Floor of a delivery robot's cargo body. Datum: its centre, x across, y rearward, mm.
- Stands on four M20 posts at (±187,±122).
- A bin with 15 kg, doubled over sills, bears on 236×196 round (0,−27); M4 at (±90,−97), (±90,43).
- Fits inside a shell of 499×529. The shell's brackets take M4 screws from below at (±73,±243), (±230,0).
- A hinge tower does too: (±63,184), (±63,216), (±18,135). It brings in a rearward push of 80 N on the open lid's edge, 700 above the plate.
- Mast, M4 from above: (±16,−229).
- Two boards, M3 at ±45,±35 round (±122,173). One gives 15 W and wants cool air from below.
- Six sensors at (±117,−216), (±177,−183), (±117,216) look outward and 40° down past the deck, turned 7°, 50° and 173° from straight ahead, cone 18°. Each bracket has two M3 screws, 18 apart, 13 behind.
- Keep it light: it sits high.
- 300 a year.

Everything here bolts to one plane, so a flat plate does the job: 6061-T6, 4 mm thick, about 2.4 kg where steel would be 7.

Two loads bend the plate. The bin, doubled, brings 300 N to the middle of a 374 mm span between the posts. Spread over the bin's 236 mm, that makes 19 N m; a strip 300 mm wide has a section of 800 mm³, so the stress is 24 MPa.

The push on the open lid is worse, and sets the thickness: 80 N at 0.7 m puts 56 N m into the plate at the tower's foot. Counting only the 184 mm of plate between the two sets of air slots, a section of 491 mm³, that makes 114 MPa, just under half the alloy's yield of 240 MPa. At 3 mm it would be 203 MPa, too near to it.

The outline, 492 × 522 mm, leaves about 3.5 mm to the shell. Open notches 28 mm wide at the edge let the six sensors see down without the deck in their cones. Two sets of three slots, 60 × 7 mm, let air up under the boards.

Parts that come from above get threads in the plate. Shell and tower, whose screws would be out of reach from inside, get 4.5 mm clearance holes instead. The laser cuts all of it in one go, then the threads are tapped.

The model, in build123d:

```python
"""Upper deck."""

import math
from build123d import *

CLEAR = {2: 2.4, 3: 3.4, 4: 4.5, 6: 6.6, 10: 10.5, 20: 20.5}  # clearance hole of each thread


def cos(angle):
    return math.cos(math.radians(angle))


def tan(angle):
    return math.tan(math.radians(angle))


def pair(x, y):
    return [(-x, y), (x, y)]


def four(x, y, at=(0, 0)):
    return [(at[0] + s * x, at[1] + t * y) for t in (-1, 1) for s in (-1, 1)]


PLAN = (510, 540, 140, 1000)
WALL = 3
BOND = 0.15  # room for paint and adhesive
LINING_T = 2
CARGO_Z = 270
CARGO_IN = 2
TAPER = 5
BIN_Y = -27
BIN_SCREWS = four(90, 70, (0, BIN_Y))
TOWER_X = 44
TOWER_Y = (150, 230)
TOWER_FOOT_Y = 200
TOWER_TOE_SCREWS = pair(18, TOWER_Y[0] - 15)
TOWER_SCREWS = four(TOWER_X + 19, 16, (0, TOWER_FOOT_Y)) + TOWER_TOE_SCREWS
MAST_SCREWS = pair(16, -229)
TAB_HOLE = 19
TAB_X = 75
DECK_T = 4
UPPER_IN = 9
UPPER_Z = CARGO_Z + LINING_T
UPPER_TOP = UPPER_Z + DECK_T
POSTS = four(187, 122)
POST_THREAD = 20
DROP_TURNS = {"front": 7, "side": 50, "rear": 173}  # the sensors at the deck's corners: each beam's turn outward from straight ahead
DROP_IN = 47
DROP_HOLES = pair(9, 13)
DROP_NOTCH, DROP_LAND = 28, 4  # the notch's width, and how far ahead of the sensor's place it starts; it clears a cone of 25 degrees
CONTROL_AT = (-122, 173)
CONTROL_HOLES = four(45, 35)
COMPUTER_AT = (122, 173)
COMPUTER_HOLES = four(45, 35)
HANDS = {"left": -1, "right": 1}


def corner_centre(plan):
    """The centre of a plan's rear right corner."""
    width, length, corner, crown = plan
    a, b = width / 2 - crown, length / 2 - crown
    apart = math.hypot(a, b)
    reach = math.sqrt((crown - corner) ** 2 - apart**2 / 4)
    return Vector(a / 2 - b / apart * reach, b / 2 - a / apart * reach)


PLAN_CORNER = corner_centre(PLAN)
DROPS = {(hand, name): Pos(s * PLAN_CORNER.X, -math.copysign(PLAN_CORNER.Y, cos(turn)), UPPER_TOP) * Rot(0, 0, s * turn) * Pos(0, DROP_IN - PLAN[2])
         for hand, s in HANDS.items() for name, turn in DROP_TURNS.items()}


def round_plan(along, inside, z):
    """Six places round the plan, two on each end and one on each side, with their y pointing inward."""
    spots = [(turn, PLAN[1] / 2, x) for turn in (0, 180) for x in (-along, along)] + [(turn, PLAN[0] / 2, 0) for turn in (90, 270)]
    return [Rot(0, 0, turn) * Pos(0, PLAN[3] - half, z) * Rot(0, 0, math.degrees(x / PLAN[3])) * Pos(0, inside - PLAN[3]) for turn, half, x in spots]


TABS = round_plan(TAB_X, CARGO_IN + WALL / cos(TAPER) + (UPPER_TOP - CARGO_Z) * tan(TAPER) + BOND, UPPER_TOP)
TAB_SCREWS = [tuple((tab * Pos(0, TAB_HOLE)).position)[:2] for tab in TABS]


def shifted(points, at):
    return [(x + at[0], y + at[1]) for x, y in points]


DROP_SCREWS = [tuple((place * Pos(*p)).position)[:2] for place in DROPS.values() for p in DROP_HOLES]
UPPER_STUDS = shifted(CONTROL_HOLES, CONTROL_AT) + shifted(COMPUTER_HOLES, COMPUTER_AT)
UPPER_TAPS = {3: UPPER_STUDS + DROP_SCREWS, 4: BIN_SCREWS + MAST_SCREWS}


def crowned(plan, inset=0.0, y=0.0):
    """A plan of four crowned sides and four round corners, drawn in by inset."""
    width, length, corner, crown = plan
    a, b, centre = width / 2 - crown, length / 2 - crown, corner_centre(plan)
    p, q = (centre + (centre - c).normalized() * (corner - inset) for c in (Vector(a, 0), Vector(0, b)))
    m = centre + ((p + q) / 2 - centre).normalized() * (corner - inset)
    side, end = Vector(width / 2 - inset, 0), Vector(0, length / 2 - inset)
    at = lambda v, sx, sy: (sx * v.X, sy * v.Y + y)
    arcs = [(at(p, s, -1), at(side, s, 1), at(p, s, 1)) for s in (1, -1)] + [(at(q, -1, s), at(end, 1, s), at(q, 1, s)) for s in (1, -1)]
    arcs += [(at(p, s, t), at(m, s, t), at(q, s, t)) for s in (1, -1) for t in (1, -1)]
    face = Face(Wire([Edge.make_three_point_arc(*arc) for arc in arcs]))
    return face if face.normal_at().Z > 0 else -face


def tapped(taps):
    return [(points, d) for d, points in taps.items()]


def air_slots():
    with BuildSketch() as slots:  # cool air from below to the boards
        with Locations(*pair(COMPUTER_AT[0], COMPUTER_AT[1] - 16)):
            with GridLocations(0, 14, 1, 3):
                SlotOverall(60, 7)
    return slots.sketch


def drop_notches():
    with BuildSketch() as notches:
        with Locations(*[Pos(0, 0, -UPPER_TOP) * place * Pos(0, -DROP_LAND) for place in DROPS.values()]):
            RectangleRounded(DROP_NOTCH, DROP_IN, 3, align=(Align.CENTER, Align.MAX))
    return notches.sketch


outline = crowned(PLAN, UPPER_IN)
t = DECK_T
cuts = [air_slots(), drop_notches()]
bores = [(POSTS, CLEAR[POST_THREAD]), (TAB_SCREWS + TOWER_SCREWS, CLEAR[4]), *tapped(UPPER_TAPS)]

with BuildPart() as plate:
    with BuildSketch():
        add(outline)
        for cut in cuts:
            add(cut, mode=Mode.SUBTRACT)
        for points, d in bores:
            with Locations(*points):
                Circle(d / 2, mode=Mode.SUBTRACT)
    extrude(amount=t)

result = plate.part
```
